- Front plate of a plug-in measuring card: it closes the card's opening, carries the circuit board and gives the hand something to pull.
- Datum: middle of the opening in a 2 mm steel panel, 124 wide and 29 high.
- M4 threads in the panel, 100 to the left and 69 to the right of the datum, at mid-height.
- Circuit board: 1.6 thick, 120 wide, its underside 10.5 below the datum, its front edge level with the panel's back. Two 3.2 mm holes, 45 to each side and 12 behind that edge.
- The next card sits 38 lower, with a plate of its own.
- Drawing the card from its socket takes about 40 N, with one finger.
- Indoors, handled rarely; 1,000 a year.

Brackets and a bought handle would add parts and screws. One piece of sheet can do all three jobs, so I fold everything from the plate.

The face is 33 high, which covers the 29 mm opening and leaves 5 to the next plate. Only under each tongue does the cut-out leave a slot open, 13 wide and 2.5 high, too low for a finger. The face reaches 10 beyond the left screw. At the right end the sheet turns forward as a tab 34 long, with a 20 mm hole for a finger. Two tongues, 10 wide, fold back under the board and carry M3 threads in line with its holes.

The pull sits off to one side and bends the face. The weakest section is at the right tongue, whose cut-out leaves 24 mm of height: 40 N on a 33 mm lever gives about 147 MPa in 1.5 mm sheet. The softest DC01 starts to yield at 140, but only at its surface; the whole section gives way at about 57 N. So DC01 bears the pull with little to spare, and I wouldn't go thinner.

The outline is laser-cut, folded and tumbled, so the finger hole has no burr.

The model, in CadQuery:

```python
"""Monitor plate."""

import cadquery as cq

PANEL_T = 2
CARD_W = 158
CARD_H = 33
CARD_T = 1.5
CARD_SCREW = 69
MONITOR_MORE = 31
PULL_L, PULL_HOLE = 34, 20  # a tab with a finger hole at each card's right end
BOARD_DROP = 10.5
BOARD_SCREWS = [(-45, 12), (45, 12)]


def card_screws(card):
    return (-CARD_SCREW - (MONITOR_MORE if card == 0 else 0), CARD_SCREW)


card = 0

left, right = card_screws(card)
edge = CARD_W / 2 - CARD_SCREW
end = right + edge
bend = 2 * CARD_T  # outside radius
under = -BOARD_DROP - CARD_T
notch_top = 2 * CARD_T - BOARD_DROP

plate = (
    cq.Workplane("XZ")
    .center((left - edge + right) / 2, 0)
    .rect(right - left + edge, CARD_H)
    .extrude(CARD_T)
    .edges("|Y and <X")
    .fillet(2)
)
notches = (
    cq.Workplane("XZ")
    .pushPoints([(x, (notch_top - CARD_H / 2) / 2) for x, _ in BOARD_SCREWS])
    .rect(10 + 2 * CARD_T, notch_top + CARD_H / 2)
    .extrude(CARD_T)
)
plate = plate.cut(notches)

pull = (
    cq.Workplane("XY")
    .moveTo(end, -PULL_L)
    .lineTo(end, -bend)
    .tangentArcPoint((end - bend, 0), relative=False)
    .lineTo(right, 0)
    .lineTo(right, -CARD_T)
    .lineTo(end - bend, -CARD_T)
    .tangentArcPoint((end - CARD_T, -bend), relative=False)
    .lineTo(end - CARD_T, -PULL_L)
    .close()
    .extrude(CARD_H / 2, both=True)
    .edges("|X")
    .edges("<Y")
    .fillet(6)
)
finger_hole = (
    cq.Workplane("YZ", origin=(end, 0, 0))
    .center(PULL_HOLE / 2 + 5 - PULL_L, 0)
    .circle(PULL_HOLE / 2)
    .extrude(-CARD_T)
)
plate = plate.union(pull.cut(finger_hole))

for x, y in BOARD_SCREWS:
    reach = PANEL_T + y + 5
    bracket = (
        cq.Workplane("YZ", origin=(x, 0, 0))
        .moveTo(-CARD_T, notch_top)
        .lineTo(-CARD_T, under + bend)
        .tangentArcPoint((bend - CARD_T, under), relative=False)
        .lineTo(reach, under)
        .lineTo(reach, -BOARD_DROP)
        .lineTo(bend - CARD_T, -BOARD_DROP)
        .tangentArcPoint((0, under + bend), relative=False)
        .lineTo(0, notch_top)
        .close()
        .extrude(5, both=True)
    )
    plate = plate.union(bracket)

board_holes = (
    cq.Workplane("XY", origin=(0, 0, -BOARD_DROP))
    .pushPoints([(x, PANEL_T + y) for x, y in BOARD_SCREWS])
    .circle(3 / 2)  # tapped M3
    .extrude(-CARD_T)
)
card_holes = (
    cq.Workplane("XZ")
    .pushPoints([(left, 0), (right, 0)])
    .circle(4.5 / 2)
    .extrude(CARD_T)
)

result = plate.cut(board_holes).cut(card_holes)
```
